A 3.18 mm fluoropolymer tube passes through a port in a solvent cap. This small part must seal the tube to the port and grip it against a 10 N tug.

Measure from the port's flat floor. The port's bore is 5.4 mm, and the tube's hole in the floor is 3.6 mm wide at its mouth. A nut comes down from above, 0.907 mm a turn, and its flat tip must come to rest 2.8 mm above the floor. The tip is 5.35 mm across outside. Inside it a cone, 20° a side, narrows from 4.05 mm at the tip to 3.4 mm. Fully tight, the nut pushes 200 N. The port is PTFE. Methanol, acetonitrile, hexane and their vapour reach the part. 20,000 a year.

Two seals are needed, one on the floor and one on the tube, so the part has a flat base and a thin nose. ETFE bears the solvents and, unlike PTFE, can be injection moulded.

The base is 5.15 mm across, a loose fit in the port, and 2.8 mm high, so the nut's tip lands on it at the right height. It then presses 10.6 mm² of floor with 200/10.6 ≈ 19 MPa.

The 3.3 mm bore lets the tube slide in. The nose is 0.8 mm long, short enough to fill in the mould, with a wall that thins from 0.35 to 0.25 mm so that it bends easily. The cone meets its end half a turn before the nut stops and closes the bore there by 0.33 mm, to 2.97 mm. That bites about 0.1 mm a side into the tube. The grip against 10 N is still to be tested.

The part in FreeCAD (millimetres):

```python
"""Large ferrule."""

import FreeCAD as App
import Part
from FreeCAD import Vector

PORT_DEPTH = 8.4
ENGAGED = 5.6
STAND = PORT_DEPTH - ENGAGED  # from the port's floor to the thread's tip
LARGE_BORE = 3.3
BASE_D, BASE_H = 5.15, STAND  # the nut's tip lands on the base, so that more torque can't wedge the nut open
NOSE_H, NOSE_WALL, NOSE_ROOT = 0.8, 0.25, 0.35  # a slim nose leaves 0.6 of wall under the nut's thread
FERRULE_H = BASE_H + NOSE_H
bore = LARGE_BORE

r = bore / 2
profile = Part.makePolygon([
    Vector(r, 0, 0),
    Vector(BASE_D / 2, 0, 0),
    Vector(BASE_D / 2, 0, BASE_H),
    Vector(r + NOSE_ROOT, 0, BASE_H),
    Vector(r + NOSE_WALL, 0, FERRULE_H),
    Vector(r, 0, FERRULE_H),
    Vector(r, 0, 0),
])
ferrule = Part.Face(profile).revolve(Vector(0, 0, 0), Vector(0, 0, 1), 360)

result = ferrule
Part.show(result)
```
